A wheeled stage platform needs a floor that closes it underneath and carries its ballast: sixteen loose steel bars, 338 kg together, each 560 mm long, lying crosswise side by side over 992 mm. The floor hangs under two side beams, 2,174 mm long and 40 mm wide, with outer faces 650 mm apart and 6 mm corner radii; it may not stand out beyond the platform's 2,180 x 650 mm outline. Six castor pads of 100 x 74 mm are welded below it, 280 mm to each side of the centre line and 60, 1,150 and 2,120 mm from the rear end; allow for jolts of 2 g, indoors, and 1,000 floors a year.

The bars are far stiffer than any floor sheet, so they bear at their ends, 5 mm from the beams. That decides the thickness. I weld the sheet along its outer edges, 39 mm outside the bar ends. Half the ballast, 1,660 N, then bends a strip 992 mm wide: 1,660 x 39 / (992 x 3² / 6) = 43.5 MPa in 3 mm of S235, or 87 MPa in a 2 g jolt.

The sheet is a plain rectangle of 2,168 x 638 mm, cut by laser. It stops 6 mm short of each beam's outer face, where the beam's flat underside begins, which leaves a ledge for the fillet weld. It needs no holes, because the castor pads are welded on; they overlap the beams by 32 mm, so much of the wheel load passes straight through the sheet. At about 33 kg it is too large to tumble, so its edges are broken 0.25 mm by hand before painting.

CAD program (CadQuery, mm):

```python
"""Floor sheet. x runs forward from a point 730 mm in front of the platform's rear end, y = 0 is the centre line, and the sheet's top lies on z = 0."""

import cadquery as cq

EDGE_BREAK = 0.25  # on the cut edges of sheets
PLATFORM_REAR, PLATFORM_FRONT, PLATFORM_WIDTH = -730, 1450, 650
PANEL = 3


def flat_sheet(x0, x1, width, z0, z1):
    return (
        cq.Workplane("XY", origin=((x0 + x1) / 2, 0, (z0 + z1) / 2))
        .box(x1 - x0, width, z1 - z0)
    )


piece = flat_sheet(PLATFORM_REAR + 6, PLATFORM_FRONT - 6, PLATFORM_WIDTH - 12, -PANEL, 0)

result = piece.faces("|Z").edges().chamfer(EDGE_BREAK)
```
